At the end of a hydraulic ram's 70 mm rod, an eye joins it to a grapple jaw by a 49.8 mm pin at right angles to the rod. The jaw's plates leave uneven room along the pin: 75 mm to one side of the rod's axis and 39 mm to the other. With the ram drawn in, its gland comes within 52 mm of the pin's axis. The rod pushes with 393 kN and pulls with 270 kN, and the joint swings at every grip, in dirt, with daily greasing. Production is 40 a year.

The room along the pin is 114 mm, so the eye is 112 mm wide, with 1 mm free at each end. Its middle then lies 18 mm off the rod's axis. Two bushes of 50 × 60 × 50 mm, one from each end, share the push unequally: the nearer takes 393 × 49 / 62 = 310 kN. That is 124 MPa on 50 × 50 mm, high but bearable for hardened steel. A single short bush would take it all.

The eye is turned from S355, which welds to the rod. One side is milled flat, 40 mm from the pin's axis, which leaves 12 mm to the gland. The outside diameter of 108 mm makes this flat 73 mm wide, just enough for the whole 70 mm rod to stand on.

The seat is bored after welding, so that heat can't leave it oval. A threaded M10 hole at mid-width brings grease in between the two bushes.

CAD program (FreeCAD, mm):

```python
"""Rod eye. The pin's axis is z, from the eye's end on the 75 mm side; the rod stands on the flat at +x, with its axis at z = 74."""

import math
import FreeCAD as App
import Part
from FreeCAD import Vector


def polar(radius, angle):
    return (radius * math.cos(math.radians(angle)), radius * math.sin(math.radians(angle)))


def chamfered(d, start, end, size, inside=False):
    """A plain diameter with both ends broken, as (diameter, z) points."""
    mouth = d + 2 * size if inside else d - 2 * size
    return [(mouth, start), (d, start + size), (d, end - size), (mouth, end)]


LEVER_INNER = 75
SIDE_PLAY = 1
YOKE_INNER = LEVER_INNER - SIDE_PLAY
YOKE_T = 35
NIPPLE_THREAD = 10
BUSH_D = 60
RAM_EYE_W = 2 * YOKE_INNER
ROD_EYE_D = 108
ROD_EYE_FLAT = 40
ROD_EYE_W = RAM_EYE_W - YOKE_T - SIDE_PLAY


def half_section(outside, inside):
    """Half of a turned piece's section, from (diameter, z) points."""
    points = [Vector(d / 2, 0, z) for d, z in (*outside, *reversed(inside))]
    return Part.Face(Part.makePolygon(points + points[:1]))


def welded_eye(d, flat, width, grease):
    section = half_section(chamfered(d, 0, width, 1), chamfered(BUSH_D, 0, width, 1, True))
    eye = section.revolve(Vector(0, 0, 0), Vector(0, 0, 1), 360)
    eye = eye.cut(Part.makeBox(d, d, width, Vector(flat, -d / 2, 0)))
    nipple = Part.makeCylinder(NIPPLE_THREAD / 2, d / 4, Vector(*polar(d / 2, grease), width / 2), Vector(*polar(-1, grease), 0))
    return eye.cut(nipple).removeSplitter()


ROD_EYE = (ROD_EYE_D, ROD_EYE_FLAT, ROD_EYE_W, 210)

result = welded_eye(*ROD_EYE)
Part.show(result)
```
